A self-emptying dock sucks on a tub with 0.16 bar, and its hinged lid must seal round the mouth. The mouth measures 208 × 164 mm with corner radii of 70 mm. A flat rim surrounds it, and the lid carries a rib 2.2 mm wide whose centre line runs 4.5 mm outside the mouth's edge. The gasket is glued to this rib. Just inside it, the 18 ends of the lid's stiffening ribs reach 2.2 mm outside the mouth and hang 1.9 mm lower than the rib. With the lid shut, 2.1 mm remains between rib and rim. Two pairs of magnets hold the lid at rest; their nearest edges are about 10 mm outside the mouth. The user opens it every few weeks to change a dust bag. We need 100,000 gaskets a year, and they must close without slamming.

Only its own weight and two pairs of small magnets shut the lid, so the gasket must yield easily. It must also be closed-cell, for open cells would let the air through. A very soft grade, with 10 kPa or less at 30% squeeze, does both: on some 650 × 2.2 mm of rib it pushes back with 14 N at most, while the lid's weight and the magnets press with roughly 20 N, reckoned at the ring's middle. Once the fan starts, the suction presses the gasket onto the rim.

The ring is cut from 3 mm sheet with a steel-rule die. In the 2.1 mm gap it is squeezed by 0.9 mm, or 30%. That takes up some warp in two large plastic parts.

It is 4 mm wide, from 2.5 to 6.5 mm outside the mouth, which makes it 221 × 177 mm overall. The 2.2 mm rib runs along its middle and concentrates the pressure there, with 0.9 mm of foam to spare on each side. Inward, only 0.3 mm of that is free for placing it by hand, for there the ring meets the ends of the stiffening ribs. It is laid round them, never over them, or they would pinch it and hold the lid up. One continuous ring has no joint that could leak. The foam cut from its middle can go to smaller pieces.

The part in FreeCAD (millimetres):

```python
"""Lid gasket."""

import math

import FreeCAD as App
import Part
from FreeCAD import Vector

TUB = (208.0, 164.0, 70.0)


def oblong(w, h, r):
    x, y = w / 2 - r, h / 2 - r
    arcs = []
    for i, (cx, cy) in enumerate([(x, y), (-x, y), (-x, -y), (x, -y)]):
        circle = Part.Circle(Vector(cx, cy, 0), Vector(0, 0, 1), r)
        arcs.append(Part.ArcOfCircle(circle, i * math.pi / 2, (i + 1) * math.pi / 2))
    edges = []
    for i, arc in enumerate(arcs):
        following = arcs[(i + 1) % 4]
        edges.append(arc.toShape())
        edges.append(Part.LineSegment(arc.EndPoint, following.StartPoint).toShape())
    return Part.Face(Part.Wire(edges))


def mouth_plan(grow):
    return oblong(TUB[0] + 2 * grow, TUB[1] + 2 * grow, TUB[2] + grow)


def gasket_plan(inner=2.5, outer=6.5):
    return mouth_plan(outer).cut(mouth_plan(inner))


result = gasket_plan().extrude(Vector(0, 0, 3))
Part.show(result)
```
